A profile rail on a robot's floor track needs a true, straight seat on top of a welded beam. This piece serves 2,240 mm of the run, and others butt against it. The rail's foot is 28 mm wide. Its M8 screws stand on the rail's centreline every 80 mm, the first 40 mm from the end, and reach 11 mm below the foot. The rail must be pushed sideways against something straight before it is tightened. One guide block presses down with up to 6 kN or lifts with up to 3 kN. The beam is 80 mm wide with 12 mm corner radii, and the rail's foot may lie up to 20 mm above it. Yearly need: 1,000.

A welded beam is neither flat nor straight enough for a rail, so the strip carries metal to be machined away once it is welded on. It is S235 flat bar, 40 x 15 mm, sawn to 2,240 mm.

The seat is milled and ground 3 mm down on the finished bed. What remains along one edge is a shoulder 6 mm wide and 3 mm high, against which the rail is pushed. Seat and shoulder come from the same set-up, so they are straight together.

Below the seat 12 mm of steel is left, and the M8 threads go right through it. The screws engage 11 mm, more than their own diameter. There are 28 holes, and the 40 mm end distance carries the 80 mm pitch across the butt joint. Even if one screw took the whole 3 kN of lift, that is light for an M8.

The model, in OpenSCAD:

```openscad
// Long rail strip.

$fn = 96;

eps = 0.01;

LENGTH = 2240;
STRIP_W = 40;
STRIP_T = 12;
RAIL_PITCH = 80;
STRIP_STOCK = 3;  // comes off the welded bed; what stays beside the seat is the shoulder that rail or rack is pushed against
RAIL_W = 28;
THREAD = 8;

face = (STRIP_T - STRIP_STOCK) / 2;

// A sawn length along z from 0.
module bar(w, h, length) {
    translate([-w / 2, -h / 2, 0])
        cube([w, h, length]);
}

// A seat for rail or rack: its face is +y, and its shoulder stands on +x.
module seat(width, length, seated) {
    translate([seated / 2 - width, face, -1])
        cube([width, STRIP_STOCK + eps, length + 2]);
}

module screws(length, thread) {
    for (z = [RAIL_PITCH / 2 : RAIL_PITCH : length - 1])
        translate([0, face + eps, z])
            rotate([90, 0, 0])
                cylinder(d = thread, h = STRIP_T + 2 * eps);
}

difference() {
    bar(STRIP_W, STRIP_T + STRIP_STOCK, LENGTH);
    seat(STRIP_W, LENGTH, RAIL_W);
    screws(LENGTH, THREAD);
}
```
